- A motor unit is bolted through the left front of a waist belt. This part levels the belt's inner face round the bolted plate, so that the wearer's hip feels no edge.
- Datum: the motor unit's axis height, and the middle of its rope outlet along the belt.
- The datum lies 98 beside the body's middle, measured at the belt's inner face.
- Belt: from at least 42 below the axis to 76 above it. Its inside runs from the front, round the hip, to the back.
- Plate on the belt's inner face: 44 wide, 64 high, corners of radius 8, centred 1 outboard of the datum. With its screw heads it stands 2.9 proud.
- One more screw comes out through the belt 27.5 outboard, at axis height; its hole is 7 across and must stay reachable.
- A soft cushion of the same outline covers this part. It is sewn to this part along its top edge, and lifts for the screws.
- Load: body pressure; sweat.
- 20 a year.

The screw heads stand 2.9 mm off the belt, so a 3 mm sheet brings the surface just level with them. It has to be firm foam: a soft one would flatten under the belt's tension and let the heads through.

One window clears both the plate and the separate screw. It is 54 by 66 mm with 9 mm corners, centred 5 mm outboard. That leaves 1 mm round the plate on three sides and 9 mm on the outboard side, where the 7 mm screw hole lies. A separate hole there would leave a strip of foam at most 1 mm wide, which would tear.

The sheet runs from 41 mm below the axis to 70 mm above it, and from 40 mm beside the body's middle in front to 68 mm beside it at the back, so the whole hip bone lies on it. It is laser-cut flat, and curves to the belt when it is bonded on.

The part in CadQuery (millimetres):

```python
"""Left pad underlay, placed as worn: x = 0 is the body's middle, -y the front, and z = 0 lies 632 below the motor unit's axis."""

import math
import cadquery as cq

YAW, WING = 28, 18  # slant of the belt's flats under the motor unit and at the back
FRONT_X, FRONT_Y, FRONT_RUN = 52, -118, 120
BACK_X, BACK_Y, BACK_RUN = 56, 112, 109
SIDE_CORNER = (173, 5)
BELT_RADII = (100, 70, 120, 60, 40)
BELT_T = 3
UNDERLAY_T = 3
PAD_Z = (591, 702)
PAD_FRONT = 40
PAD_BACK = 68
WINCH_ALONG, WINCH_Z = 52, 632
BACKING_W = 44
BACKING_H = 64
BACKING_U = 1
BACKING_R = 8
SCREW_WAY_D = 7


def sin(degrees):
    return math.sin(math.radians(degrees))


def cos(degrees):
    return math.cos(math.radians(degrees))


BELT_CORNERS = [(FRONT_X, FRONT_Y), (FRONT_X + FRONT_RUN * cos(YAW), FRONT_Y + FRONT_RUN * sin(YAW)), SIDE_CORNER, (BACK_X + BACK_RUN * cos(WING), BACK_Y - BACK_RUN * sin(WING)), (BACK_X, BACK_Y)]

# The belt's flats face outward along the normals; its bends turn about the centres
corners = [cq.Vector(x, y, 0) for x, y in [(0, FRONT_Y), *BELT_CORNERS]]
normals = [(b - a).normalized().cross(cq.Vector(0, 0, 1)) for a, b in zip(corners, corners[1:])]
centres = [p - (m + n) * (r / (1 + m.dot(n))) for p, m, n, r in zip(corners[1:], normals, normals[1:], BELT_RADII)]

# The pad starts within the front bend and ends on the back flat, cut square to the belt
front = (PAD_FRONT - centres[0].x) / BELT_RADII[0]
normals[0] = cq.Vector(front, -math.sqrt(1 - front**2), 0)
back_end = cq.Vector(PAD_BACK, BACK_Y - (PAD_BACK - BACK_X) * sin(WING) / cos(WING), 0)


def xy(point):
    return point.x, point.y


def bends(layer):
    """Start, middle and end of each bend in plan."""
    return [
        [xy(c + n * (r + layer)) for n in (a, (a + b).normalized(), b)]
        for c, r, a, b in zip(centres, BELT_RADII, normals, normals[1:])
    ]


outer, inner = bends(0), bends(-UNDERLAY_T)

# Firm foam that levels the belt with the heads of the backing plate's screws
plan = cq.Workplane("XY", origin=(0, 0, PAD_Z[0])).moveTo(*inner[0][0])
for start, middle, end in outer:
    plan = plan.lineTo(*start).threePointArc(middle, end)
plan = plan.lineTo(*xy(back_end)).lineTo(*xy(back_end - normals[-1] * UNDERLAY_T))
for start, middle, end in reversed(inner):
    plan = plan.lineTo(*end).threePointArc(middle, start)
foam = plan.close().extrude(PAD_Z[1] - PAD_Z[0])

# Window for the backing plate and its screws
along = WINCH_ALONG + BACKING_U + SCREW_WAY_D / 2 + 0.5
window_plane = cq.Plane(
    origin=(
        FRONT_X + along * cos(YAW) + BELT_T * sin(YAW),
        FRONT_Y + along * sin(YAW) - BELT_T * cos(YAW),
        WINCH_Z,
    ),
    xDir=(cos(YAW), sin(YAW), 0),
    normal=(-sin(YAW), cos(YAW), 0),
)
window = (
    cq.Workplane(window_plane)
    .placeSketch(
        cq.Sketch()
        .rect(BACKING_W + SCREW_WAY_D + 3, BACKING_H + 2)
        .vertices()
        .fillet(BACKING_R + 1)
    )
    .extrude(BELT_T + 2 * UNDERLAY_T)
)

result = foam.cut(window)
```
